In a scooter's gas damper this part keeps oil and nitrogen apart while sliding in a honed 28 mm aluminium bore. Both sides stand at nearly the same pressure, 20 bar at rest and up to 105 bar.

Datum is its oil-side face at rest, positive toward the gas. The top cap's floor is at 29 mm; leave the gas as much of that room as you can. On the oil side, the rod's 8 mm end waits at -50.5 mm, with a 13 mm hexagon nut round it, and a 20 mm washer ends at -55.2 mm. In the hardest bump they advance 64 mm while your part moves 11.8 mm. They must not touch it.

Stores already hold 24 x 2.5 O-rings and guide strip 3.9 mm wide by 1.55 mm thick, made for a 4 mm groove, for this bore. Quantity: 20,000 a year.

At the end of a hard bump the rod's end is at 13.5 mm and this part's face at 11.8, so a flat face would be struck. I sink a pocket 21 mm across and 7 mm deep into the oil side. It clears the rod's end and nut, and would admit the 20 mm washer too.

The part is turned from 6061 bar and anodised, 27.6 mm across, so the strip rather than the metal runs on the bore. The strip's groove has a 24.9 mm floor. The O-ring's has a 24 mm floor, which leaves 2 mm for a 2.5 mm cord, a 20% squeeze.

Two grooves and their lands set the length at 11.5 mm, which leaves 17.5 mm for gas. A 2 mm web is enough between nearly equal pressures, so a second pocket, 2.5 mm deep, gives the gas a little more room.

CAD program (FreeCAD, mm):

```python
"""Floating piston."""

import FreeCAD as App
import Part
from FreeCAD import Vector

BORE = 28
GROOVE_D, GROOVE_W = 24, 3.15  # for O-rings 24 x 2.5
PISTON_D = 27.6
BAND_D = 24.9
BAND_H = 4
FLOAT_H = 11.5
FLOAT_LAND = 1.5
FLOAT_POCKET_D = 21
FLOAT_POCKET_L = 7
FLOAT_WEB = 2


def ring(d, bore, height, z=0):
    outer = Part.makeCylinder(d / 2, height, Vector(0, 0, z))
    return outer.cut(Part.makeCylinder(bore / 2, height, Vector(0, 0, z)))


FLOAT_GROOVE_Z = FLOAT_H - FLOAT_LAND - GROOVE_W

pocket = Part.makeCylinder(FLOAT_POCKET_D / 2, FLOAT_POCKET_L)
gas_room = Part.makeCylinder(
    FLOAT_POCKET_D / 2, FLOAT_H, Vector(0, 0, FLOAT_POCKET_L + FLOAT_WEB)
)

result = Part.makeCylinder(PISTON_D / 2, FLOAT_H)
rims = [e for e in result.Edges if isinstance(e.Curve, Part.Circle)]
result = result.makeChamfer(0.3, rims)
result = result.cut(ring(BORE, BAND_D, BAND_H, FLOAT_LAND))
result = result.cut(ring(BORE, GROOVE_D, GROOVE_W, FLOAT_GROOVE_Z))
result = result.cut(pocket)  # room for the rod's end, nut and washer
result = result.cut(gas_room)  # more room for the gas

Part.show(result)
```
